A robot's harness rises through the hollow middle of its base reducer, and the gear room around it is full of fluid grease. Design the fixed lining that keeps the two apart.

Heights are from its seat in the base, a recess of 136 mm diameter over a 94 mm opening. Four M6 threads, 10 mm deep, lie on a 120 mm circle there. The reducer's face is at 15 mm and overhangs those threads. Above it, rotating parts leave a bore of 106 mm. A lip seal for a 100 mm shaft sits in the rotating body from 217 to 229 mm, and a cover closes the bore at 245 mm.

The harness needs a smooth passage of at least 85 mm. The body turns round the lining at up to 77°/s, ±180°. There is no load beyond the seal's drag.

The seal fixes the outside at 100 mm, which leaves 3 mm to the rotating bore. A 5 mm wall gives the cables a passage of 90 mm.

The flange is 8 mm thick. With 6 mm screw heads on it, the stack is 14 mm high and stays 1 mm under the reducer. The flange's rim fits the 136 mm recess with 0.06 mm of play and so centres the sleeve in its seal. Grease gets down to the flange too and would creep under it to the harness, so its underside is bedded in anaerobic flange sealant.

The sleeve is 240 mm long. It passes right through the seal and ends 5 mm below the cover. Both ends of the bore have 2 mm chamfers, because the harness twists against them.

It is turned from thick C45 tube, and the flange is drilled. From 215 to 231 mm, where the seal runs, the outside is then plunge-ground to Ra 0.2 to 0.8 µm, because the fine spiral that turning leaves can carry grease past the lip. At 77°/s the seal rubs at only 1.34 × 0.05 = 0.07 m/s, so I leave the surface unhardened.

The part in CadQuery (millimetres):

```python
"""Cable sleeve."""

import cadquery as cq

LEAD = 0.5  # lead-in chamfer
SLIP = 0.06  # comes off a shaft or pilot that slides into its bore
CLEARANCE = {3: 3.4, 4: 4.5, 5: 5.5, 6: 6.6, 8: 9, 10: 11, 12: 13.5, 16: 17.5}

SLEEVE_D, SLEEVE_BORE, SLEEVE_FLANGE_D, SLEEVE_FLANGE_T, SLEEVE_Z, SLEEVE_TOP = 100, 90, 136, 8, 230, 470

SLEEVE_L = SLEEVE_TOP - SLEEVE_Z

flange = (
    cq.Workplane("XY")
    .circle((SLEEVE_FLANGE_D - SLIP) / 2)
    .extrude(SLEEVE_FLANGE_T)
    .edges("%CIRCLE")
    .chamfer(LEAD)
)

tube = (
    cq.Workplane("XY")
    .circle(SLEEVE_D / 2)
    .extrude(SLEEVE_L)
    .faces(">Z")
    .edges()
    .chamfer(1.5)
)

result = (
    flange.union(tube)
    .faces(">Z")
    .workplane(origin=(0, 0, 0))
    .hole(SLEEVE_BORE)
    .edges(cq.selectors.RadiusNthSelector(0))
    .chamfer(2)
    .faces("<Z")
    .workplane(origin=(0, 0, 0))
    .polarArray((SLEEVE_FLANGE_D - 16) / 2, 45, 360, 4)
    .hole(CLEARANCE[6])
)
```
